Two equal plates on one shaft form a catch. A strong latch pushes on its rollers, and its tail rests on a notched half-shaft that a weak release must turn.

Datum: the catch shaft; y to the rear, z up, in mm.
- Shaft seat 10 mm; the plates must not turn on it.
- Roller pin 5 mm at (9.2, −5.7); rollers 11 mm across run beside the plates.
- Half-shaft 10 mm at (−2.1, −41.1); the tail bears on its rear side, and passes when it has turned 24°.
- With the latch home but unloaded, 2° must stay free between tail and half-shaft.
- Post for a return spring, 4 mm, at (−17.1, −2.1).
- 4 mm wide for each plate.
- Latch thrust, forward and 5° upward: 975 N a plate, an estimated 4,200 N at a fault's peak.
- 6,000 a year.

The catch has to shrink a force. The thrust passes the shaft at a lever of 4.8 mm, and the tail bears at about 40 mm, so 4,200 N becomes some 500 N on the half-shaft.

The tail bends most. It tapers from the shaft outward, so that stress stays near 280 MPa along much of its length in a 4 mm plate. Its end is an arc about the shaft, so it swings clear of the notch. I set it back by the 2° that let the half-shaft return.

Round the roller pin the plate has a 5 mm radius, half a millimetre inside the rollers, so only these touch the latch. A 15 mm boss leaves 2.5 mm round the seat.

An outline like this, with a hard, smooth tail edge, suits fine-blanking, but not with sharp corners. The tail ends 0.7 mm short of the half-shaft's middle, so it bears on its corner, which would chip once hardened if it were left bare. So the tail's two end corners, the four inner corners round the boss and the one between the roller pin's eye and the tail have a 0.5 mm radius. With a bare corner the half-shaft would hold the tail by 1.5 mm; with the round one it still holds it by 1 mm. The plate is then case hardened, and both seats are ground; the larger one is pressed on its shaft.

CAD program (CadQuery, mm):

```python
"""Trip catch."""

import math
import cadquery as cq


def spot(centre, radius, angle):
    """The point at that radius and angle from the centre."""
    return centre[0] + radius * math.cos(math.radians(angle)), centre[1] + radius * math.sin(math.radians(angle))


def heading(start, end):
    return math.degrees(math.atan2(end[1] - start[1], end[0] - start[0]))


def seen_from(origin, *points):
    return [(p[0] - origin[0], p[1] - origin[1]) for p in points]


O = (0, 0)
ROD_D = 10
POST_D = 4
LATCH_SHAFT = (36, 228)
TRIP_SHAFT = (-13, 166)
LINK_T = 4
LATCH_R, LATCH_FACE_AT, LATCH_LEAN, LATCH_BITE = 43.5, 220, 45, 1.5
CATCH_SHAFT = spot(LATCH_SHAFT, 51.3, 204)
CATCH_SEAT = 10
CATCH_NOSE_R = 5.5
CATCH_PIN_D = 5
CATCH_IDLE = 2  # degrees between its tail and the trip shaft, which so can always turn back
LATCH_FACE, LATCH_THRUST = spot(LATCH_SHAFT, LATCH_R - LATCH_BITE, LATCH_FACE_AT), LATCH_FACE_AT - 90 + LATCH_LEAN
CATCH_NOSE = spot(LATCH_FACE, CATCH_NOSE_R + 0.02, LATCH_THRUST)
POST = {"catch": (-28, 205)}
CORNER_R = 0.5  # for fine-blanking, and because the tail bears on its end corner
CORNERS = [(4.3, -40.7), (11.8, -39.2), (7.5, -10.4), (7.2, 2.1), (-2.7, -7), (-4.3, -6.2), (-5.7, 4.9)]  # near each: two at the tail's end, one between eye and tail, four round the boss


def disc(diameter, centre):
    return cq.Workplane("YZ").moveTo(*centre).circle(diameter / 2).extrude(LINK_T)


def lobe(a, radius_a, b, radius_b):
    """Two circles and their tangents: a lever, a link or a slot."""
    way, spread = heading(a, b), math.degrees(math.acos((radius_a - radius_b) / math.dist(a, b)))
    return (
        cq.Workplane("YZ")
        .moveTo(*spot(b, radius_b, way - spread))
        .threePointArc(spot(b, radius_b, way), spot(b, radius_b, way + spread))
        .lineTo(*spot(a, radius_a, way + spread))
        .threePointArc(spot(a, radius_a, way + 180), spot(a, radius_a, way - spread))
        .close()
        .extrude(LINK_T)
    )


def make_trip_catch():
    nose, post = seen_from(CATCH_SHAFT, CATCH_NOSE, POST["catch"])
    reach, face = math.dist(CATCH_SHAFT, TRIP_SHAFT), ROD_D / 2
    tail = (
        cq.Workplane("YZ")
        .polyline([(0, -5), (reach - 12, face), (reach + 1, face), (reach + 1, face + 8), (0, 6)])
        .close()
        .extrude(LINK_T)
        .edges("|X")
        .edges(cq.selectors.NearestToPointSelector((LINK_T / 2, reach - 12, face)))
        .fillet(10)
        .intersect(disc(2 * math.hypot(reach - 0.6, face), O))
        .rotate((0, 0, 0), (1, 0, 0), heading(CATCH_SHAFT, TRIP_SHAFT) + CATCH_IDLE)
    )
    plate = tail.union(disc(15, O)).union(lobe(O, 6, nose, CATCH_NOSE_R - 0.5)).union(lobe(O, 6, post, 4.5))
    for corner in CORNERS:
        plate = plate.edges("|X").edges(cq.selectors.NearestToPointSelector((LINK_T / 2, *corner))).fillet(CORNER_R)
    return plate.cut(disc(CATCH_SEAT, O)).cut(disc(CATCH_PIN_D, nose)).cut(disc(POST_D, post))


result = make_trip_catch()
```
